A sealed 40.5 kV vacuum interrupter needs a fixed terminal that joins its copper stem to the breaker's flat contact pad and holds up the whole bottle; we build 6,000 a year. Measured from the stem's 42 mm shoulder, a spigot 27.9 mm across and 10.9 mm long points towards the pad, three M8 screws come from the pad on a 60 mm circle, and the bottle's next piece lies 31 mm behind; the terminal may reach 45 mm in front of the shoulder and 145 mm across. It carries 2,000 A, and 31.5 kA for 4 s, in indoor air, passes 3,100 N of contact force into the pad, withstands a fitter's sideways push of 200 N acting 365 mm behind the shoulder, and before all that goes twice through a vacuum furnace at 800 °C or more.

The terminal must pass 2,000 A through a flat face and hold the bottle on three screws. I turn it from oxygen-free copper, which conducts well and gives off little gas in the furnace.

The disc is 78 mm across, which leaves 5 mm of copper outside the M8 threads.

The furnace leaves the copper soft, so the threads need length. At 17.5 mm thick, the disc offers over two screw diameters. The sideways push gives 200 N × 383 mm = 77 N·m at the face, or about 1.7 kN on one screw at most. The holes are tapped right through, as they clear the stem by 5 mm and have free room behind.

The stem is brazed into a 28 mm socket. It is blind, 11 mm deep, so 6.5 mm of copper remains below it.

The part in build123d (millimetres):

```python
"""Terminal flange, from its face on the breaker's pad (z = 0); the stem's shoulder seats on its top, at z = 17.5."""

from build123d import *

EDGE = 0.5
FLANGE_D, FLANGE_H = 78, 17.5
BOLTS, BOLT_D, BOLT_CIRCLE, BOLT_ANGLE = 3, 8, 60, 60  # ISO 261 M8
SOCKET_D, SOCKET_L = 28, 11  # takes the stem's spigot
UP = (Align.CENTER, Align.CENTER, Align.MIN)


def circles(piece, diameter):
    """The round edges of one diameter, lowest first."""
    return piece.edges().filter_by(GeomType.CIRCLE).filter_by(lambda e: abs(2 * e.radius - diameter) < 0.01).sort_by(Axis.Z)


with BuildPart() as flange:
    Cylinder(FLANGE_D / 2, FLANGE_H, align=UP)
    chamfer(circles(flange, FLANGE_D), EDGE)
    with Locations((0, 0, FLANGE_H)):
        Hole(SOCKET_D / 2, SOCKET_L)
        with PolarLocations(BOLT_CIRCLE / 2, BOLTS, BOLT_ANGLE):
            Hole(BOLT_D / 2)

result = flange.part
```
